The fixed end of a valve's bellows needs a holder that also seals the joint between body and bonnet. Measure from that joint's face, positive into the bonnet.

- Body: recess 32 mm across and 6.5 mm deep, with a metal C-ring at the bottom that must be squeezed to 2 mm.
- Bonnet: recess 29 mm across and 9.1 mm deep. Body and bonnet have no other register, so this part centres them.
- Bellows: 0.15 mm stainless foil, 25 mm outside, 13 mm inside, 47 mm long with the valve shut. Its moving end is then at -39.5 mm.
- A stem 11.9 mm across slides through the middle.
- A guide bush with a 17.8 mm collar lies flush in the floor of the bonnet's recess and must not come out.
- Until the body is bolted on, the part must turn freely, so that the bellows is never twisted.
- Vacuum and up to 5 bar absolute outside the bellows, air inside. Bake at 450 °C, leak below 1e-9 mbar l/s.
- 500 a year.

The bellows' length sets the shape. From -39.5 mm, 47 mm of bellows ends at +7.5 mm, inside the bonnet, so the part is a cup whose floor begins there. Its 27 mm bore clears the bellows by 1 mm a side.

The rim is 4.5 mm high, which leaves 2 mm of the 6.5 mm recess for the C-ring. The bonnet presses on the rim's shoulder. The floor ends at 9 mm, 0.1 mm clear of the bonnet, so the clamping force goes to the seal. That floor also covers the bush's collar and keeps it in.

Rim and cup measure 31.95 and 28.95 mm, each 0.05 mm under its recess. That is close enough to centre the bonnet and free enough to turn before clamping.

Round the 13 mm hole the 1.5 mm floor is chamfered down to a 0.3 mm lip, thin enough to melt evenly with the foil. Turned 316L suits the weld and the bake.

CAD program (FreeCAD, mm):

```python
"""Bellows flange."""

import FreeCAD as App
import Part
from FreeCAD import Vector

EDGE = 0.3
SLIP = 0.05
NECK_D = 27
SEAL_RECESS_D = 32
BELLOWS_BORE = 13
BELLOWS_LIP = 0.3
CUP_D, CUP_L, CUP_RIM, CUP_FLOOR = 29, 9, 4.5, 1.5


def turn(*corners):
    """Revolves an outline of (diameter, z) corners about Z."""
    points = [Vector(d / 2, 0, z) for d, z in corners]
    half = Part.Face(Part.makePolygon(points + points[:1]))
    return half.revolve(Vector(0, 0, 0), Vector(0, 0, 1), 360)


# Its rim centres the bonnet in the body and presses the C-ring; the bellows is welded to the lip round the hole in its floor.
# It turns freely until the body is bolted on, so that assembly does not twist the bellows
rim, cup, floor = SEAL_RECESS_D - SLIP, CUP_D - SLIP, CUP_L - CUP_FLOOR
bevel = CUP_FLOOR - BELLOWS_LIP
flange = turn(
    (NECK_D, -CUP_RIM),
    (rim - 2 * EDGE, -CUP_RIM),
    (rim, -CUP_RIM + EDGE),
    (rim, 0),
    (cup, 0),
    (cup, CUP_L - EDGE),
    (cup - 2 * EDGE, CUP_L),
    (BELLOWS_BORE + 2 * bevel, CUP_L),
    (BELLOWS_BORE, CUP_L - bevel),
    (BELLOWS_BORE, floor),
    (NECK_D, floor),
)

result = flange
Part.show(result)
```
